- Bottom plate of a driving base that weighs 440 kg loaded. It ties the upright plates together and carries the equipment trays.
- Datum: base centre at ground level; the underside lies at z 25.
- Skirt outside at z 25: sides R3500, 700 apart; corners R70 about (±361, ±261); ends R634, 990 apart. Wall 3 mm, leaning in by 1.5°.
- Castors swivel about (±350, ±240) and sweep 140 mm across.
- Wheels 160 × 50 at (0, ±290), on swing arms from y ±236 to ±259 that reach down to z 39 at the wheel and z 37 at their pivots, x 205. Gearboxes 80 mm across reach in to y ±151, axis at z 80. All drop 9 mm at the wheel.
- 8 mm uprights: webs at y ±136, ribs at x ±268, a stop at x 40, lugs at x 205, y ±222 and ±314.
- Columns of 25 mm at (±240, ±195) and (±100, ±195); posts of 12 mm at (−120, ±247.5).
- Twelve 10 mm skirt stays at the edge: at x ±180 and ±322 on the sides, at y ±152 on the ends.
- Trays, scanner stands, stay feet and stops need four M6 and twelve M5 screws. M6: trays at (±406, ±108). M5: stands at (407, −66), (443, −66), (−407, 66) and (−443, 66), feet at (±18, ±335), stops at (440, ±126) and (−39.75, ±110).
- 200 a year.

Everything in the base is located from this plate, so I let the cutting do the jig's work. It is laser-cut from 10 mm S235, which welds well and is thick enough to tap M5 and M6 directly.

The outline stays 3.5 mm inside the skirt's outer face at the underside and 3.2 mm at the top, where the skirt leans in, clear of its 3 mm wall. Wells of 146 mm give each castor 3 mm all round and still leave a rim of about 13 mm. Each wheel opening is 150 mm long. A 50 mm slot runs inboard from it, because a dropped gearbox dips 4 mm below the plate's top.

Slots with 0.2 mm of play take the tenons of the uprights, and twelve edge notches take the stays. The columns and posts pass right through, so they stand on the welding table at equal height.

The part in build123d (millimetres):

```python
"""Chassis floor. z = 0 is its underside, 25 above the ground."""

import math
from build123d import *

CAP_HEAD = {2: (3.8, 1.5), 3: (5.5, 2.5), 4: (7, 3), 5: (8.5, 4), 6: (10, 5), 8: (13, 6)}  # ISO 4762: head, key
LEAD_IN = 0.5
BASE_L = 1000
BASE_W = 700
GROUND_GAP = 25
BUMPER_T = 5
SIDE_R, BASE_CORNER_R, BASE_CORNER_X = 3500, 70, 361
SKIRT_DRAFT = 1.5
SIDE_STAYS = {-322: "Skirt stay", -180: "Short stay", 0: "Centre stay", 180: "Short stay", 322: "Skirt stay"}  # by x
END_STAYS = {-152: "Skirt stay", 152: "Skirt stay"}  # by y
STAY_T = 10
STAY_NOTCH = 12
STAY_FOOT, STAY_SCREWS = (52, 22), 36  # the stay before each wheel unscrews
FLOOR_T, FLOOR_INSET = 10, 3.5
FLOOR_TOP = GROUND_GAP + FLOOR_T
WEB_T = 8
TENON_W = 20
TENON_PLAY = 0.2
WEB_Y = 136
RIB_X = 268
RIB_TENONS = (30, 144)
WEB_TENONS = (90, 385)  # a keeper for the tray stands over each
TRAY_FROM = 44
OUT_STOPS = [(440, y) for y in (-126, 126)]  # the battery tray's ears meet these two screws after 305 of travel
IN_STOPS = [(CAP_HEAD[5][0] / 2 - TRAY_FROM, y) for y in (-110, 110)]  # the drive tray's seat
STOP_TENONS = (-25, 25)
TRAY_SCREWS = [(406, -108), (406, 108)]
PILLAR_D = 25
PILLAR_Y = 195
POST_X = 240
COVER_SCREW_X = 100
CASTOR_X = 350
CASTOR_Y = 240
CASTOR_H = 105
CASTOR_WELL = 146
SHELF_T = 8
WHEEL_D, WHEEL_W, TRACK = 160, 50, 580
ARM_Y = 236
ARM_T = 23
PIVOT_X = 205
SPRING_X = -120
SPRING_Y = ARM_Y + ARM_T / 2
PIVOT_L = 100
LUG_T = 8
LUG_FROM = -18
GUIDE_D = 12
GEARBOX_L = 85
GEARBOX_PILOT = 50
SCANNER_X = 425
STAND_T = 3
STAND_FOOT = 36
STAND_REACH = 42


def tan(a):
    return math.tan(math.radians(a))


def grid(dx, dy, z=0):
    return [Pos(x, y, z) for x in sorted({-dx / 2, dx / 2}) for y in sorted({-dy / 2, dy / 2})]


SIDE_CENTRE = Vector(0, BASE_W / 2 - SIDE_R)
CORNER_CENTRE = SIDE_CENTRE + Vector(BASE_CORNER_X, math.sqrt((SIDE_R - BASE_CORNER_R) ** 2 - BASE_CORNER_X ** 2))
NOSE = BASE_L / 2 - BUMPER_T - BASE_CORNER_X
END_R = (NOSE ** 2 + CORNER_CENTRE.Y ** 2 - BASE_CORNER_R ** 2) / (2 * (NOSE - BASE_CORNER_R))
END_CENTRE = Vector(BASE_L / 2 - BUMPER_T - END_R, 0)


def base_plan(inset, z=0):
    ways = [(CORNER_CENTRE - centre).normalized() for centre in (SIDE_CENTRE, END_CENTRE)]
    a, mid, b = (CORNER_CENTRE + way * (BASE_CORNER_R - inset) for way in (ways[0], (ways[0] + ways[1]).normalized(), ways[1]))
    with BuildSketch(Plane.XY.offset(z)) as plan:
        with BuildLine():
            for s in (1, -1):
                ThreePointArc((-a.X, s * a.Y), (0, s * (BASE_W / 2 - inset)), (a.X, s * a.Y))
                ThreePointArc((s * b.X, b.Y), (s * (END_CENTRE.X + END_R - inset), 0), (s * b.X, -b.Y))
                for t in (1, -1):
                    ThreePointArc(*[(s * p.X, t * p.Y) for p in (a, mid, b)])
        make_face()
    return plan.sketch


def lean(z):
    return (z - GROUND_GAP) * tan(SKIRT_DRAFT)


def on_side(x, z):
    """A place on the outside of the +y skirt: z points out of the wall, y up along it."""
    return Pos(SIDE_CENTRE) * Rot(0, 0, 180 - math.degrees(math.asin(x / SIDE_R))) * Pos(0, lean(z) - SIDE_R, z) * Rot(90 - SKIRT_DRAFT, 0, 0)


def on_end(y, z):
    """The same on the +x end."""
    return Pos(END_CENTRE) * Rot(0, 0, 90 + math.degrees(math.asin(y / END_R))) * Pos(0, lean(z) - END_R, z) * Rot(90 - SKIRT_DRAFT, 0, 0)


HALVES = (Location(), Rot(0, 0, 180))
STAND = Pos(SCANNER_X, -STAND_REACH, FLOOR_TOP) * Rot(0, 0, 90)
STAND_SCREWS = [Pos(-STAND_FOOT + 12, 0, STAND_T) * at for at in grid(0, 36)]
STAY_SEAT = Pos(0, BASE_W / 2 - FLOOR_INSET - LEAD_IN - STAY_FOOT[1] / 2, FLOOR_TOP)
PILLARS = grid(2 * POST_X, 2 * PILLAR_Y, GROUND_GAP) + grid(2 * COVER_SCREW_X, 2 * PILLAR_Y, GROUND_GAP)
GUIDES = [Pos(SPRING_X, s * SPRING_Y, GROUND_GAP) for s in (1, -1)]


def upright(x, y, turn=0):
    """A plate's place on the floor, by its middle plane; y is up."""
    return Pos(x, y, FLOOR_TOP) * Rot(0, 0, turn) * Rot(90, 0, 0) * Pos(0, 0, -WEB_T / 2)


def stay_place(on_wall, along):
    """A stay stands edgewise behind the skirt: x points inward from the base's outline, y up from its lower edge."""
    return on_wall(along, GROUND_GAP) * Rot(SKIRT_DRAFT, 0, 0) * Rot(0, 90, 0) * Pos(0, 0, -STAY_T / 2)


CORNERS = [(half * upright(0, s * WEB_Y), half * upright(RIB_X, s * (WEB_Y + WEB_T / 2), s * 90),  # web, rib and castor shelf
            half * Pos(RIB_X + WEB_T / 2, s * (WEB_Y + WEB_T / 2), CASTOR_H + SHELF_T / 2) * Rot(90 - s * 90, 0, 0) * Pos(0, 0, -SHELF_T / 2)) for half in HALVES for s in (1, -1)]
LUGS = [upright(PIVOT_X, s * (ARM_Y + LUG_FROM + y)) for s in (1, -1) for y in (LUG_T / 2, PIVOT_L - LUG_T / 2)]
WELDED_STAYS = [(name, half * stay_place(wall, along)) for half in HALVES for wall, stays in ((on_side, SIDE_STAYS), (on_end, END_STAYS)) for along, name in stays.items() if along]
TRAY_STOP = upright(TRAY_FROM - WEB_T / 2, 0, 90)


def chassis_taps():
    """Place and thread of each tapped hole."""
    holes = [*[(Pos(*at), 6) for at in TRAY_SCREWS], *[(STAND * at, 5) for at in STAND_SCREWS], *[(STAY_SEAT * at, 5) for at in grid(STAY_SCREWS, 0)]]
    return [((half * at).position.X, (half * at).position.Y, m) for half in HALVES for at, m in holes] + [(*at, 5) for at in IN_STOPS + OUT_STOPS]


plates = [(TRAY_STOP, STOP_TENONS), *[(at, [0]) for at in LUGS], *[pair for web, rib, _ in CORNERS for pair in ((web, WEB_TENONS), (rib, RIB_TENONS))]]
with BuildPart() as floor:
    extrude(base_plan(FLOOR_INSET), FLOOR_T, dir=(0, 0, 1))
    with BuildSketch():
        with Locations(*grid(2 * CASTOR_X, 2 * CASTOR_Y)):
            Circle(CASTOR_WELL / 2)
        for width, start in ((WHEEL_D - 10, ARM_Y - 6), (GEARBOX_PILOT, ARM_Y - GEARBOX_L - 5)):  # wheel and swing arm, gearbox
            end = (TRACK + WHEEL_W) / 2 + 5
            with Locations(*grid(0, start + end)):
                RectangleRounded(width, end - start, 8)
    extrude(amount=FLOOR_T, mode=Mode.SUBTRACT)
    with Locations((0, 0, -GROUND_GAP)):
        with Locations(*[at * Pos(x, 0, WEB_T / 2) for at, row in plates for x in row]):
            Box(TENON_W + TENON_PLAY, 2 * FLOOR_T, WEB_T + TENON_PLAY, mode=Mode.SUBTRACT)
        with Locations(*[at * Pos(0, 0, STAY_T / 2) for _, at in WELDED_STAYS]):
            Box(2 * STAY_NOTCH, 2 * FLOOR_T, STAY_T + TENON_PLAY, mode=Mode.SUBTRACT)
        for places, d in ((PILLARS, PILLAR_D), (GUIDES, GUIDE_D)):  # they go through, and stand on the welding table
            with Locations(*places):
                Hole((d + TENON_PLAY) / 2)
    for x, y, m in chassis_taps():
        with Locations((x, y)):
            Hole(m / 2)

result = floor.part
```
